A lid over a servo drive's display must let lit digits be read while it keeps sleeves off the keys. Take heights from the drive's foot and depths forward from the panel's joint. The panel is 55 wide. The hood under the lid is 51.4 wide and reaches depth 11.5; key tops reach 12.5. The panel's face below slopes from height 138, depth 4.4, to height 133, depth 14.5, and its top is at 166.8. Two hinge pins stand at height 163, depth 7, one on each side: 3 mm round with flats 2.6 apart, turned so that the flats line up when the lid is half open. A dimpled spring in each side of the hood, at height 141, depth 7, is to hold it shut. It is opened by fingertip. 10,000 a year.

Smoked polycarbonate lets lit digits through, hides the rest, and is tough enough for clip-on hinges. The lid is a moulded shell with 1.5 mm walls and a 1.2 mm roof, flush with the panel's sides; that leaves 0.3 between it and the hood.

Its front is at depth 14.5, so the inside clears the keys by 0.5. The lower edge lies on the panel's slope, without a gap, and stops there, and the lid closes as a continuation of the face.

Each side has an open eye, 3.2 across with a 2.3 throat. The throat springs over the pin's 2.6 flats with the lid half open; at other angles it meets more of the round and stays on. A rounded nub, 0.8 high, inside each wall drops into the dimple of the hood's spring. No separate latch or hinge pin is needed.

Without a tab, the lid couldn't be opened by fingertip: front and sides are flush and the lower edge lies on the panel, so there would be nothing to pull. The middle of the lower edge therefore has a pull tab, 15 wide and 1.5 thick, that runs 6 down and leans forward until its end stands 4 clear of the panel's face. A fingertip goes in behind it from below and swings the lid up. With its rounded end the tab stands 5.4 out from the face, and nothing else on the lid does. Its front and its back are each open to one half of the mould, so it needs no slide.

CAD program (FreeCAD, mm):

```python
"""Window."""

import FreeCAD as App
import Part
from FreeCAD import Vector
from math import hypot, radians, sqrt, tan

DRAFT = 0.6
DRIVE_H = 168
THIN = 1.5
SEAM = 0.3
PANEL_LEFT, PANEL_RIGHT, PANEL_TOP, PANEL_D = 23, 78, 166.8, 14.5
WINDOW_FOOT = 133
WINDOW_HEEL = 138
WINDOW_BROW = 162.4
SHOULDER = 4.4
WINDOW_PIVOT = (163, 7)
WINDOW_ROOF = 1.2
HINGE_EYE = 3.2
HINGE_THROAT = 2.3
NUB_AT, NUB_R, NUB_H, NUB_L = (141, 7), 2, 0.8, 4
PULL_W, PULL_T, PULL_DROP, PULL_GAP, PULL_R = 15, 1.5, 6, 4, 0.5  # the gap is for a fingertip, between the tab's end and the panel's face
PANEL_FLANKS = ((PANEL_LEFT, 1), (PANEL_RIGHT, -1))


def extruded_outline(points):
    """A polygon (up, forward), extruded along x; a third number in a corner is its radius."""
    length = PANEL_RIGHT + 1
    corners = [Vector(0, p[0], p[1]) for p in points]
    solid = Part.Face(Part.makePolygon(corners + corners[:1])).extrude(Vector(length, 0, 0))
    for r in sorted({p[2] for p in points if len(p) > 2}):
        middles = [Vector(length / 2, p[0], p[1]) for p in points if p[2:] == (r,)]
        edges = [e for e in solid.Edges if any((e.CenterOfMass - m).Length < 1e-4 for m in middles)]
        solid = solid.makeFillet(r, edges)
    return solid


def hinge_eye(y, z):
    """An eye that clips over a hinge pin along x; its throat opens toward -z."""
    r, t = HINGE_EYE / 2, HINGE_THROAT / 2
    s = sqrt(r**2 - t**2)
    arc = Part.Arc(Vector(0, y + t, z - s), Vector(0, y, z + r), Vector(0, y - t, z - s)).toShape()
    throat = [(-t, -s), (-t, -1.4), (-t - 0.7, -3), (t + 0.7, -3), (t, -1.4), (t, -s)]
    lines = Part.makePolygon([Vector(0, y + a, z + b) for a, b in throat])
    return Part.Face(Part.Wire([arc] + lines.Edges)).extrude(Vector(PANEL_RIGHT + 1, 0, 0))


def panel_block(inset, z0, z1):
    """The front's drafted width, that far inside its flanks. x is across, y up, z toward the viewer."""
    x0, x1 = PANEL_LEFT + inset, PANEL_RIGHT - inset
    lean = (z1 - z0) * tan(radians(DRAFT))
    corners = [(x0, z0), (x1, z0), (x1 - lean, z1), (x0 + lean, z1), (x0, z0)]
    face = Part.Face(Part.makePolygon([Vector(x, -5, z) for x, z in corners]))
    return face.extrude(Vector(0, DRIVE_H + 10, 0))


def across_panel(side_view, inset):
    """A side view (up, forward) carried across the front."""
    return extruded_outline(side_view).common(panel_block(inset, 0, PANEL_D + 1))


def rounded_room(side_view, inset, r):
    """A room across the front, open toward the back, with its corners rounded."""
    room = across_panel(side_view, inset)
    return room.makeFillet(r, [e for e in room.Edges if e.CenterOfMass.z > r])


def window_nubs(length):
    """Two rounds that stand out of the inside of the window's side walls."""
    y, z = NUB_AT
    wall = THIN + z * tan(radians(DRAFT))
    block = panel_block(THIN / 2, 0, PANEL_D)
    nubs = []
    for flank, way in PANEL_FLANKS:
        start = Vector(flank + way * (wall + NUB_H - NUB_R), y - length / 2, z)
        nubs.append(Part.makeCylinder(NUB_R, length, start, Vector(0, 1, 0)).common(block))
    return nubs


def pull_tab():
    """Leans forward and down from the middle of the window's lower edge; its root lies in the front wall."""
    end, under, root = WINDOW_FOOT - PULL_DROP, PANEL_D + PULL_GAP, PANEL_D - THIN / 2
    over = under + PULL_T * hypot(PULL_DROP, PULL_GAP) / PULL_DROP
    side_view = [(end + (over - root) * PULL_DROP / PULL_GAP, root), (end, over, PULL_R), (end, under, PULL_R), (WINDOW_FOOT, PANEL_D)]
    block = panel_block((PANEL_RIGHT - PANEL_LEFT - PULL_W) / 2, PANEL_D - THIN, PANEL_D + 2 * PULL_GAP)
    return extruded_outline(side_view).common(block)


def window_room():
    inside, top = PANEL_D - THIN, PANEL_TOP - WINDOW_ROOF
    side_view = [(WINDOW_FOOT - 2, 0), (top + 0.05, 0), (top - 0.1, inside - 0.7), (WINDOW_BROW - 0.2, inside), (WINDOW_FOOT - 2, inside)]
    return rounded_room(side_view, THIN, THIN / 2)


back = SHOULDER + SEAM
heel = WINDOW_HEEL - SEAM * (WINDOW_HEEL - WINDOW_FOOT) / (PANEL_D - SHOULDER)
window = across_panel([(heel, back), (PANEL_TOP, back), (PANEL_TOP - 0.1, PANEL_D - 1, 1), (WINDOW_BROW, PANEL_D), (WINDOW_FOOT, PANEL_D)], 0)
window = window.cut(window_room())
window = window.multiFuse(window_nubs(NUB_L) + [pull_tab()]).removeSplitter()
window = window.cut(hinge_eye(*WINDOW_PIVOT)).removeSplitter()

result = window
Part.show(result)
```
